- Closes a car drive unit's gear case and carries three bearings; 150,000 a year.
- Datum, mm: case joint z=0, cover toward −z; output axis (0,0).
- Gear case: 6 mm dowels (34,174) (240,-128); M8 screws (-109,-103) (-59,-136) (23,-144) (108,-132) (204,-124) (-113,94) (-60,131) (66,179) (10,161) (135,182) (274,-119) (323.8,-38.2) (341.1,59.9) (298.2,144.2) (221.8,185.7) (-135,42) (-143,-5) (-133,-54).
- Taper bearings, 1 mm shims behind: 75 outside, (0,0), z=−30; 72, (106.3,83.5), z=−55.25. Roller bearing: 62, (190,36), z=−56.6.
- Seal 62×8, (0,0).
- Inverter, z=−66: M8 (45,94) (45,-56) (116,-100) (250,-100) (315,84) (315,-12).
- Phase bushings 20, collars 3 thick against inverter: (287,8) (287,36) (287,64).
- Mount bracket, z=−44: M12×1.5 (-22,66) (-34,103) (13,112).
- Baffle, z=−8: M5 (-52.2,-58) (10.9,-77.2).
- Oil plugs M16 (-14,-110) (-98,-42); earth stud M8 (-80,67); breather M10 (52,186,-30).
- Countershaft wheel: 151 across, reaches z=−37.
- Peak tooth forces: 16.8 kN at z=−22, 42 kN at z=20.
- Oil 100 °C; IP67.

The cover has to seal the gear room, hold three bearings in line, and carry the inverter and a mount bracket. I die-cast it in A380: at 150,000 a year the die pays for itself, and every boss comes with the casting.

- **Shape:** walls are about 5 mm. The room inside is 13 mm deep over most of its area and 40 mm deep at the countershaft wheel, which leaves 3 mm beside the wheel. Ribs 3.5 mm thick tie the bearing bosses to the walls.
- **Bearings:** joint, dowel holes and bearing seats are cut in one set-up, so re-clamping adds no error to the shaft centres. The taper bearings' seats are 0.06 mm tight. Cast grooves 5 mm wide lead oil behind those bearings.
- **Inverter:** its M8 holes are blind. Behind each, at least 4 mm of metal remains toward the oil side, so oil cannot creep out along a screw. The phase bosses end at z = -63, which leaves 3 mm for the bushings' collars.

The model, in CadQuery:

```python
"""Gear cover."""

import math
import cadquery as cq


def polar(radius, angle, about=(0, 0)):
    return about[0] + radius * math.cos(math.radians(angle)), about[1] + radius * math.sin(math.radians(angle))


AXIS = (0, 0)
MOTOR = (190, 36)
WALL, LIGHT_RIB, RIB_ROUND = 5, 3.5, 1.2
DRAFT, LONG_DRAFT = 1.5, 0.6
PRESS = 0.06
BORE_STOCK = 0.4
FACE_STOCK = 0.5
CHAMFER = 0.8
CAST_ROOT = 1
TIGHT_ROOT = 0.8
DOWEL_D = 6
FIRST_MODULE, FIRST_HELIX, INPUT_TEETH, COUNTER_WHEEL_TEETH = 1.75, 27, 23, 75
SECOND_MODULE = 3
SECOND_HELIX = 12.5
COUNTER_PINION_TEETH = 19
OUTPUT_TEETH = 69
FIRST_CENTRES = FIRST_MODULE * (INPUT_TEETH + COUNTER_WHEEL_TEETH) / 2 / math.cos(math.radians(FIRST_HELIX))
SECOND_CENTRES = SECOND_MODULE * (COUNTER_PINION_TEETH + OUTPUT_TEETH) / 2 / math.cos(math.radians(SECOND_HELIX))
MOTOR_OFFSET = math.hypot(*MOTOR)
COUNTER_RISE = math.acos((SECOND_CENTRES**2 + MOTOR_OFFSET**2 - FIRST_CENTRES**2) / (2 * SECOND_CENTRES * MOTOR_OFFSET))
COUNTER = polar(SECOND_CENTRES, math.degrees(math.atan2(MOTOR[1], MOTOR[0]) + COUNTER_RISE))
PINION_BEARING, PINION_BEARING_Z, PINION_FLOAT = (30, 62, 16), -56, 0.6
COUNTER_BEARING = (35, 72, 18.25)
COUNTER_FAR_Z = -55.25
OUTPUT_BEARING = (45, 75, 20)
OUTPUT_FAR_Z = -30
SHIM = 1
SEAT_GROOVE = (5, 1.5)
LIP_SEAL, SEAL_SHOULDER_R = (40, 62, 8), 29.5
CASE_BOLT_EAR_R = 12.8
ARM_BOLTS = [(-135, 42), (-143, -5), (-133, -54)]
CASE_BOLTS = [(-109, -103), (-59, -136), (23, -144), (108, -132), (204, -124), (-113, 94), (-60, 131), (66, 179)]
CASE_BOLTS += [(10, 161), (135, 182), (274, -119), *(polar(153, a, MOTOR) for a in (331, 9, 45, 78))]
CASE_DOWELS = [(34, 174), (240, -128)]
RETURN_DUCT = (240, -90)
CASE_TUB = [(0, 0, 131), (198, -130, -22), (*RETURN_DUCT, 29), (*MOTOR, 138), (*COUNTER, 86)]  # circles
CASE_RIM = [(-141, 66, 20), (-150, -5, 60), (-134, -82, 40), (-99, -145, 14), (-76, -145, 10), (-48, -153, 15),
            (-6, -147, 30), (133, -143, 50), (190, -133, 40), (288, -139, 22), (300, -76, 30), (343, -20, 80),
            (346, 100, 120), (262, 192, 120), (36, 190, 15), (-11, 165, 10), (-62, 136, 8), (-93, 136, 10),
            (-98, 118, 4), (-124, 100, 10)]
PHASE_RODS = [(97, y) for y in (-28, 0, 28)]
COVER_FLANGE, SHALLOW_PAN_Z, DEEP_PAN_Z, TAIL_Z, COVER_BOSS_Z = 6, -18, -45, -46, -63
PHASE_HOLES, BUSHING_D = [(MOTOR[0] + x, MOTOR[1] + y) for x, y in PHASE_RODS], 20
OIL_PLUGS, OIL_PLUG_Z = [(-14, -110), (-98, -42)], -28
BAFFLE_SCREWS = [polar(78, 228), polar(78, 278)]
BAFFLE_Z = -8
COVER_RIBS, COVER_WEB_RIBS = [95, 122, 158, 185, 217, 245, 290], [45, 65, 85, 230, 255, 278, 299]  # degrees
COUNTER_RIBS, PINION_RIBS = [20, 70, 120, 200, 245, 290, 334], [5, 50, 100]  # degrees
BREATHER = (52, 186, -30)
BREATHER_WALL = 6.5
EARTH_STUD, EARTH_Z = (-80, 67), -36
THIRD_MOUNT, THIRD_MOUNT_Z = [(-22, 66), (-34, 103), (13, 112)], -44  # for the bracket of the car's third mount
COVER_CLAMP_HOLES = [(100, 179), (160, -126)]
INVERTER_Z = -66
INVERTER_EARS, INVERTER_INNER_BOLTS = [(45, 94), (45, -56), (116, -100), (250, -100)], [(315, 84), (315, -12)]
SEALED_POST_R = 10.5
UP = cq.Vector(0, 0, 1)


def outline(corners):
    """A face through corners (x, y), or (x, y, radius) where they are rounded."""
    points, runs, edges = [cq.Vector(c[0], c[1], 0) for c in corners], [], []
    for k, (corner, point) in enumerate(zip(corners, points)):
        radius = corner[2] if len(corner) > 2 else 0
        if not radius:
            runs.append([point])
            continue
        back, on = (points[k - 1] - point).normalized(), (points[(k + 1) % len(points)] - point).normalized()
        half = math.acos(back.dot(on)) / 2
        reach, rise = radius / math.tan(half), radius / math.sin(half) - radius
        runs.append([point + back * reach, point + (back + on).normalized() * rise, point + on * reach])
    for run, following in zip(runs, runs[1:] + runs[:1]):
        if len(run) == 3:
            edges.append(cq.Edge.makeThreePointArc(*run))
        edges.append(cq.Edge.makeLine(run[-1], following[0]))
    return cq.Face.makeFromWires(cq.Wire.assembleEdges(edges))


def belt(circles, grow=0):
    """The face inside a belt that runs anticlockwise round circles (x, y, radius); a negative radius bends it in."""
    wheels, spans, edges = [(cq.Vector(x, y, 0), r + grow) for x, y, r in circles], [], []
    for (a, ra), (b, rb) in zip(wheels, wheels[1:] + wheels[:1]):
        way = b - a
        out = cq.Vector(*polar(1, math.degrees(math.atan2(way.y, way.x) - math.acos((ra - rb) / way.Length))), 0)
        spans.append((a + out * ra, b + out * rb))
    for (start, end), following in zip(spans, spans[1:] + spans[:1]):
        edges += [cq.Edge.makeLine(start, end), cq.Edge.makeTangentArc(end, end - start, following[0])]
    return cq.Face.makeFromWires(cq.Wire.assembleEdges(edges))


def disc(radius, at=AXIS):
    return cq.Face.makeFromWires(cq.Wire.makeCircle(radius, cq.Vector(*at, 0), UP))


def oblong(length, width, radius, at=AXIS):
    return outline([(at[0] + i * length / 2, at[1] + j * width / 2, radius) for i, j in ((-1, -1), (1, -1), (1, 1), (-1, 1))])


def strip(start, end, width):
    return belt([(*start, width / 2), (*end, width / 2)])


def grown(face, by):
    return cq.Face.makeFromWires(face.outerWire().offset2D(by)[0])


def blended(faces, radius):
    """Faces merged into one, with the nooks between them rounded."""
    plates = [cq.Solid.extrudeLinear(face, cq.Vector(0, 0, -1)) for face in faces]
    merged = cq.Workplane().newObject(plates).combine().faces(">Z").val()
    return grown(grown(merged, radius), -radius)


def prism(face, foot, tip, draft, edge=0, true_at=None):
    """A face drawn from level foot to level tip. It narrows toward the tip by draft, where its edge may be rounded,
    and has the face's size at the tip, or at level true_at. The face's corners must be round."""
    true_at = tip if true_at is None else true_at
    slope = math.copysign(math.tan(math.radians(draft)), tip - foot)
    low, high = sorted((foot, tip))
    growths = [(true_at - low) * slope, (true_at - high) * slope]
    outer = face.outerWire().Edges()
    if len(outer) == 1:
        radii = [outer[0].radius() + growth for growth in growths]
        solid = cq.Solid.makeCone(*radii, high - low, outer[0].arcCenter() + UP * low, UP)
    else:
        lower, upper, sides = [], [], []
        for part in outer:
            start, end = [vertex.Center() for vertex in part.Vertices()]
            points = [start, part.positionAt(0.5), end]
            curved = part.geomType() == "CIRCLE"
            if curved:
                centre = part.arcCenter()
                outs = [(point - centre).normalized() for point in points]
            else:
                outs = [(end - start).cross(UP).normalized()] * 3
            # Outs point away from the arc's centre, which is outside the face where the arc bends in
            beside = points[1] + outs[1] * 0.01
            sign = 1 if cq.Vertex.makeVertex(*beside.toTuple()).distance(face) > 0.005 else -1
            below, above = [
                [point + out * (sign * growth) + UP * level for point, out in zip(points, outs)]
                for level, growth in zip((low, high), growths)
            ]
            if curved:
                half = math.degrees(outs[0].getAngle(outs[1]))
                turn = math.degrees(math.atan2(outs[1].y, outs[1].x)) - half
                radii = [part.radius() + sign * growth for growth in growths]
                cone = cq.Solid.makeCone(*radii, high - low, centre + UP * low, UP, 2 * half)
                cone = cone.rotate(centre, centre + UP, turn)
                sides += [side for side in cone.Faces() if side.geomType() == "CONE"]
                lower.append(cq.Edge.makeThreePointArc(*below))
                upper.append(cq.Edge.makeThreePointArc(*above))
            else:
                corners = [below[0], below[2], above[2], above[0]]
                sides.append(cq.Face.makeFromWires(cq.Wire.makePolygon(corners, close=True)))
                lower.append(cq.Edge.makeLine(below[0], below[2]))
                upper.append(cq.Edge.makeLine(above[0], above[2]))
        caps = [cq.Face.makeFromWires(cq.Wire.assembleEdges(edges)) for edges in (lower, upper)]
        solid = cq.Solid.makeSolid(cq.Shell.makeShell(sides + caps))
    if edge:
        end_face = "<Z" if tip < foot else ">Z"
        solid = cq.Workplane(obj=solid).faces(end_face).edges().fillet(edge).solids().val()
    return solid


def listed(*items):
    return [one for item in items for one in (item if isinstance(item, list) else [item])]


def group(*features):
    return cq.Workplane().newObject(listed(*features))


def pad(faces, foot, tip, draft, edge=0):
    """Bosses, ribs or plates that have the faces' size at their tip."""
    return [prism(face, foot, tip, draft, edge) for face in listed(faces)]


def pocket(faces, mouth, floor, draft, edge=0):
    """Pockets that have the faces' size at their mouth."""
    return [prism(face, mouth, floor, draft, edge, true_at=mouth) for face in listed(faces)]


def bosses(places, radius, foot, tip, draft=DRAFT, edge=0):
    return pad([disc(radius, place) for place in places], foot, tip, draft, edge)


def holes(places, diameter, mouth, floor):
    drilled = cq.Workplane("XY", origin=(0, 0, mouth)).pushPoints(places).circle(diameter / 2).extrude(floor - mouth)
    return drilled.solids().vals()


def cored(places, diameter, mouth, floor):
    """The tapered leads that pins of the die leave for a tool of that diameter."""
    return pocket([disc(diameter / 2 - min(BORE_STOCK, diameter / 20), place) for place in places], mouth, floor, DRAFT)


def faced(level, way):
    """The stock that a face mill takes off; way is the sign of the direction out of the metal."""
    return cq.Workplane("XY", origin=(0, 0, level)).rect(1000, 500).extrude(2 * FACE_STOCK * way).solids().vals()


def turned(profile, at=AXIS):
    """Corners (radius, z) or (radius, z, fillet), revolved about an axis along z."""
    section = outline(profile).moved(cq.Location(cq.Plane(origin=(*at, 0), xDir=(1, 0, 0), normal=(0, -1, 0))))
    return cq.Solid.revolve(section, 360, cq.Vector(*at, 0), cq.Vector(*at, 1))


def middle(edge):
    return tuple(round(value, 3) for value in edge.positionAt(0.5).toTuple())


def blend(body, radius, *features, cutting=False):
    """Joins the features, or cuts them from a core, and rounds the corners at their roots."""
    tools = group(*features)
    blank = body.cut(tools) if cutting else body.union(tools)
    old = [edge for edge in body.edges().vals() + tools.edges().vals() if edge.Length() > 0.001]
    old_middles, old_edges = {middle(edge) for edge in old}, cq.Compound.makeCompound(old)
    roots = [
        edge for edge in blank.edges().vals()
        if edge.Length() > 0.001
        and middle(edge) not in old_middles
        and cq.Vertex.makeVertex(*edge.positionAt(0.5).toTuple()).distance(old_edges) > 0.001
    ]
    return blank.newObject(roots).fillet(radius)


def solid_of(profile):
    """A profile's body, closed to the axis at both ends."""
    return turned([(0, profile[0][1]), *profile, (0, profile[-1][1])])


def bored_seat(place, diameter, mouth, floor):
    """A bore with a chamfered mouth."""
    radius, way = diameter / 2, math.copysign(1, floor - mouth)
    return turned([(0, mouth), (radius + CHAMFER, mouth), (radius, mouth + way * CHAMFER), (radius, floor), (0, floor)], place)


def cored_seat(place, diameter, mouth, floor):
    """The seat as cast, with stock on its wall and floor."""
    out = math.copysign(FACE_STOCK, mouth - floor)
    return prism(disc(diameter / 2 - BORE_STOCK, place), mouth + out, floor + out, 1, CAST_ROOT, true_at=mouth)


def oil_grooves(seat, *angles):
    """Cast along a tapered bearing's seat and through its shoulder. They lead oil behind the bearing, which pumps it back."""
    (place, diameter, mouth, floor), (width, depth) = seat, SEAT_GROOVE
    grooves = [strip(polar(diameter / 2 - 12, angle, place), polar(diameter / 2, angle, place), width) for angle in angles]
    way = math.copysign(1, floor - mouth)
    return pocket(grooves, mouth - way, floor + way * depth, 1, TIGHT_ROOT)


def fins(inner, outer, angles, foot, at=AXIS):
    """Round-edged radial ribs on level foot; their backs slope from inner to outer, both (radius, z)."""
    slope = cq.Vector(outer[0] - inner[0], 0, outer[1] - inner[1])
    back = cq.Plane(
        origin=(inner[0], 0, inner[1]), xDir=slope, normal=slope.cross(cq.Vector(0, inner[1] - foot, 0))
    )
    rib = prism(strip((inner[0], 0), (outer[0], 0), LIGHT_RIB), foot, 2 * inner[1] - foot, DRAFT, true_at=inner[1])
    fin = (
        cq.Workplane(obj=rib)
        .cut(cq.Workplane(back).rect(300, 50).extrude(100))
        .faces("<Z").edges().fillet(RIB_ROUND)
        .solids().val()
    )
    return [fin.rotate(cq.Vector(0, 0, 0), UP, angle).translate(cq.Vector(*at, 0)) for angle in angles]


def case_rim():
    return blended([outline(CASE_RIM), *(disc(CASE_BOLT_EAR_R, bolt) for bolt in CASE_BOLTS + ARM_BOLTS)], 5)


COVER_SEATS = [(AXIS, OUTPUT_BEARING[1] - PRESS, SHALLOW_PAN_Z + WALL + 2, OUTPUT_FAR_Z - SHIM),
               (COUNTER, COUNTER_BEARING[1] - PRESS, DEEP_PAN_Z + WALL, COUNTER_FAR_Z - SHIM),
               (MOTOR, PINION_BEARING[1] - PRESS / 2, DEEP_PAN_Z + WALL, PINION_BEARING_Z - PINION_FLOAT)]
TAIL_SEAT = (AXIS, LIP_SEAL[1], TAIL_Z, TAIL_Z + LIP_SEAL[2] + 1)
DEEP_PAN = [(*COUNTER, 86), (MOTOR[0], MOTOR[1] - 4, 46), (*PHASE_HOLES[0], 22), (*PHASE_HOLES[2], 22)]  # circles
CASE_BOLT_TAPS = (CASE_BOLTS + ARM_BOLTS, 8, 0, -18.5)
INVERTER_TAPS = (INVERTER_EARS + INVERTER_INNER_BOLTS, 8, INVERTER_Z, INVERTER_Z + 20.5)
THIRD_MOUNT_TAPS = (THIRD_MOUNT, 12, THIRD_MOUNT_Z, THIRD_MOUNT_Z + 22)
OIL_PLUG_TAPS = (OIL_PLUGS, 16, OIL_PLUG_Z, SHALLOW_PAN_Z + WALL + 3)
BAFFLE_TAPS = (BAFFLE_SCREWS, 5, BAFFLE_Z, BAFFLE_Z - 11.5)
EARTH_TAP = ([EARTH_STUD], 8, EARTH_Z, EARTH_Z + 17)


def cover_room():
    roof_z = SHALLOW_PAN_Z + WALL
    room = group(pocket(belt(CASE_TUB, -WALL - 0.5), FACE_STOCK, roof_z, 2, 2))
    room = room.union(group(pocket(belt(DEEP_PAN, -WALL - 1), 0, DEEP_PAN_Z + WALL, DRAFT, 2)))
    room = blend(room, CAST_ROOT, bosses([AXIS], 42, roof_z - 1, roof_z + 2), bosses(BAFFLE_SCREWS, 5, roof_z - 1, BAFFLE_Z),
                 cutting=True)
    return room.solids().vals()


def gear_cover_casting():
    posts = INVERTER_EARS + INVERTER_INNER_BOLTS
    tubes = blended([*(disc(13, hole) for hole in PHASE_HOLES), strip(PHASE_HOLES[0], PHASE_HOLES[2], 2)], 1.5)
    roof_z, (vent_x, vent_y, _) = SHALLOW_PAN_Z + WALL, BREATHER
    tail_z, post_z, plug_z, earth_z = (z - FACE_STOCK for z in (TAIL_Z, INVERTER_Z, OIL_PLUG_Z, EARTH_Z))
    casting = group(pad(case_rim(), FACE_STOCK, -COVER_FLANGE, DRAFT, 1.5))
    casting = blend(casting, 1.5, pad(belt(CASE_TUB, -1), 0, SHALLOW_PAN_Z, DRAFT, 6))
    casting = blend(casting, 1.5, pad(belt(DEEP_PAN, -2.5), -1, DEEP_PAN_Z, DRAFT, 6),
                    solid_of([(45.5, -1), (45, -37, 4), (36, -37, 1.5), (35.5, tail_z)]))
    # Bosses of bearings, phases and bolts, and the breather's chamber
    casting = blend(casting, CAST_ROOT, pad([disc(40.5, COUNTER), disc(35.5, MOTOR), tubes], -31, COVER_BOSS_Z, 1, 1.5),
                    bosses(CASE_BOLTS + ARM_BOLTS, 7, -1, -25, DRAFT, 2))
    casting = blend(casting, 0.6,
                    pad(oblong(20, 60, 3, (vent_x, vent_y + BORE_STOCK - 30)), -1, DEEP_PAN_Z + 3, LONG_DRAFT, 2))
    casting = blend(
        casting,
        CAST_ROOT,
        fins((38, -31), (120, -21), COVER_RIBS, -14),
        pad([strip(polar(36, a, MOTOR), polar(126, a, MOTOR), LIGHT_RIB) for a in COVER_WEB_RIBS], -14, -32, 2, RIB_ROUND),
        fins((36, -60), (72, -48.5), COUNTER_RIBS, -41, COUNTER),
        fins((31, -60), (62, -48.5), PINION_RIBS, -41, MOTOR),
        bosses(INVERTER_EARS, 7.5, -1, post_z, LONG_DRAFT),
        bosses(INVERTER_INNER_BOLTS, SEALED_POST_R, -1, post_z, LONG_DRAFT),
        bosses(THIRD_MOUNT, 11, -14, THIRD_MOUNT_Z - FACE_STOCK),
        bosses(OIL_PLUGS, 12, -14, plug_z),
        bosses([EARTH_STUD], 8, -14, earth_z),
        bosses(COVER_CLAMP_HOLES, 10, -1, -12, DRAFT, 1.5),
        bosses(BAFFLE_SCREWS, 4.5, -14, BAFFLE_Z - 17, DRAFT, 2),
    )
    return casting.cut(group(
        # Gear room, the breather's chamber, and the hollows under the inverter's posts
        cover_room(),
        pocket(oblong(13, 60, 3, (vent_x, vent_y - BREATHER_WALL - 29.5)), FACE_STOCK, DEEP_PAN_Z + 7, 1, 1),
        pocket([disc(5.2 if post in INVERTER_EARS else 7, post) for post in posts], FACE_STOCK, INVERTER_Z + 27, DRAFT, 2),
        pocket([disc(7.5, hole) for hole in COVER_CLAMP_HOLES], FACE_STOCK, -8, 3, CAST_ROOT),
        # Seats and cored holes
        [cored_seat(*seat) for seat in (*COVER_SEATS, TAIL_SEAT)],
        oil_grooves(COVER_SEATS[0], *COVER_RIBS[:2]), oil_grooves(COVER_SEATS[1], COUNTER_RIBS[1]),
        pocket([disc(30, COUNTER), disc(27, MOTOR)], DEEP_PAN_Z, COVER_BOSS_Z + 4, DRAFT, 1.5),
        cored([AXIS], 2 * SEAL_SHOULDER_R, OUTPUT_FAR_Z, tail_z),
        pocket([disc(BUSHING_D / 2 - FACE_STOCK, hole) for hole in PHASE_HOLES], DEEP_PAN_Z + WALL, COVER_BOSS_Z, 1),
        cored(CASE_BOLTS + ARM_BOLTS, 6.8, FACE_STOCK, -20.5),
        cored(posts, 6.8, post_z, INVERTER_Z + 22),
        cored([EARTH_STUD], 6.8, earth_z, EARTH_Z + 18.5),
        cored(THIRD_MOUNT, 10.5, THIRD_MOUNT_Z - FACE_STOCK, SHALLOW_PAN_Z),
        cored(COVER_CLAMP_HOLES, 7, -8, -12),
        cored(OIL_PLUGS, 14.5, roof_z, plug_z),
        cored(BAFFLE_SCREWS, 4.2, BAFFLE_Z, BAFFLE_Z - 11),
    ))


def make_gear_cover():
    breather_seat = cq.Workplane("XZ", origin=BREATHER)
    return gear_cover_casting().cut(group(
        # Joint, posts, and the faces of the seal's boss, the plugs, the mount, the earth stud and the breather
        faced(0, 1), faced(INVERTER_Z, -1),
        holes([AXIS], 74, TAIL_Z - 1, TAIL_Z),
        holes(OIL_PLUGS, 25, OIL_PLUG_Z - 1, OIL_PLUG_Z),
        holes(THIRD_MOUNT, 25, THIRD_MOUNT_Z - 1, THIRD_MOUNT_Z),
        holes([EARTH_STUD], 18, EARTH_Z - 1, EARTH_Z),
        breather_seat.circle(18 / 2).extrude(-2, combine=False).solids().vals(),
        # Seats, dowels and threads
        [bored_seat(*seat) for seat in (*COVER_SEATS, TAIL_SEAT)],
        holes([AXIS], 2 * SEAL_SHOULDER_R, OUTPUT_FAR_Z, TAIL_Z),
        [bored_seat(hole, BUSHING_D, COVER_BOSS_Z, DEEP_PAN_Z + WALL + 1) for hole in PHASE_HOLES],
        holes(CASE_DOWELS, DOWEL_D, 0, -COVER_FLANGE),
        holes(*CASE_BOLT_TAPS), holes(*INVERTER_TAPS), holes(*OIL_PLUG_TAPS), holes(*BAFFLE_TAPS), holes(*EARTH_TAP),
        holes(*THIRD_MOUNT_TAPS),
        cq.Workplane("XZ", origin=BREATHER).circle(10 / 2).extrude(BREATHER_WALL + 4).solids().vals(),
    ))


result = make_gear_cover()
```
